Cover for the drives on a robot's arm carriage, to keep hands and dirt out from behind. Datum: x forward from the carriage's rear edge, y from the robot's foot, z from the deck.

- The rear edge is 49 mm high under the cover, with M4 threads at z −7.5, y −164, −20 and 55. A buffer's M6 stud enters it at y 0, z −7.5, from outside the cover.
- To be covered: an arm's post up to z 146 at y −104 to −44, with a guide block on its front from x 64 on, up to z 152; a stop bar up to z 143 at y −44 to −28, from x 49 on; the rear of a motor up to z 141 at y 5 to 65.
- A 60 mm reducer leaves toward −y at x 36, z 43. Its motor leads cross at z 101.
- A grease gun must reach in at y −107, z 33.
- A fixed stop buffer begins at x 69.
- Comes off without disturbing the drives. 300 a year.

One sheet, three bends and no welds: 1.5 mm DC01, laser-cut and folded from the rear wall into a front, a back and a roof. The side toward the arm stays open, so the hood pulls straight off backwards once its three screws and the buffer are out.

The rear wall hangs 15 mm over the carriage's edge, where the M4 screws and the buffer's stud pass through it. The buffer clamps the sheet as well.

A single roof, 168 mm high, runs from front to back. It clears the guide block at 152 by 14.5 mm, the stop bar by 23.5 and the motor by 25.5. Beyond y −42 a height of 148 mm would be enough, but a roof that stepped down there would need a fourth bend, and the open step would be a slot 18.5 mm high and 68 mm long that lets in fingers and dirt. The roof ends at x 68, just short of the stop buffer, which leaves the motor's front half open toward the arm.

The front is notched from its open edge, from about z 10 to 118, so it slides over reducer and leads. A 9 mm hole admits the grease gun.

The model, in FreeCAD:

```python
"""Product hood. Its x, y and z are the brief's y, z and x; z = 0 is the rear wall's outside, 1.5 behind the carriage's edge."""

import math

import FreeCAD as App
import Part
from FreeCAD import Vector

CLEAR = {3: 3.4, 4: 4.5, 5: 5.5, 6: 6.6, 8: 9, 10: 11, 16: 17.5}
COVER_T = 1.5
GUIDE_20_TOP = 30
FRAME_Z = 482
PROFILE_H = 80
FRAME_TOP = FRAME_Z + PROFILE_H
PLATE_Z, PLATE_T, PLATE_U = FRAME_TOP + GUIDE_20_TOP, 15, -94
DECK = PLATE_Z + PLATE_T
EDGE_BUFFER_Y = 0
Y_MOTOR_Z = 650
HOOD_U, HOOD_Y, HOOD_TOP, HOOD_SCREWS = -26, (-176, 80), 775, (-164, -20, 55)
HOOD_PORT = (-107, 640)
Z = Vector(0, 0, 1)


def drill(points, d, depth):
    return [Part.makeCylinder(d / 2, depth, Vector(*p)) for p in points]


def setback(t, angle=90):
    """From the sharp outer corner of a bend to where it begins."""
    return 2 * t * math.tan(math.radians(angle) / 2)


def flange(start, end, t, length):
    """Bends a flange up off the edge start-end of a panel that lies on z = 0; it leaves to the left of the edge.
    length is its flat length."""
    along = end - start
    out = Z.cross(along).normalize()
    r, k = 2 * t, math.sqrt(0.5)

    def at(u, z):
        return start + out * u + Z * z

    profile = [
        Part.Arc(at(0, 0), at(r * k, r - r * k), at(r, r)),
        Part.LineSegment(at(r, r), at(r, r + length)),
        Part.LineSegment(at(r, r + length), at(t, r + length)),
        Part.LineSegment(at(t, r + length), at(t, r)),
        Part.Arc(at(t, r), at(t * k, r - t * k), at(0, t)),
        Part.LineSegment(at(0, t), at(0, 0)),
    ]
    return Part.Face(Part.Wire([e.toShape() for e in profile])).extrude(along)


t, s, (y0, y1) = COVER_T, setback(COVER_T), HOOD_Y
depth = HOOD_U - PLATE_U + t - s
a, b, c = y0 + s, y1 - s, HOOD_TOP - DECK - s

points = [(a + 2, -PLATE_T), (b - 2, -PLATE_T), (b - 2, 0.5), (b, 0.5), (b, c), (a, c), (a, 0.5), (a + 2, 0.5)]
panel = Part.Face(Part.makePolygon([Vector(x, y, 0) for x, y in points + points[:1]])).extrude(Z * t)
hood = panel.multiFuse([
    flange(Vector(a, 0.5, 0), Vector(a, c, 0), t, depth),
    flange(Vector(a, c, 0), Vector(b, c, 0), t, depth),
    flange(Vector(b, c, 0), Vector(b, 0.5, 0), t, depth),
]).removeSplitter()

low = Y_MOTOR_Z - DECK - 33
opening = Part.makeBox(t, 118 - low, depth + 6, Vector(y0, 0.5 + low, s + 4))  # reducer and cables
opening = opening.makeFillet(8, [e for e in opening.Edges if e.BoundBox.XLength > t / 2])

holes = drill([(y, -PLATE_T / 2, 0) for y in HOOD_SCREWS], CLEAR[4], t)
holes += drill([(HOOD_PORT[0], HOOD_PORT[1] - DECK, 0)], 9, t)  # for the grease gun
holes += drill([(EDGE_BUFFER_Y, -PLATE_T / 2, 0)], CLEAR[6], t)

result = hood.cut([opening] + holes).removeSplitter()
Part.show(result)
```
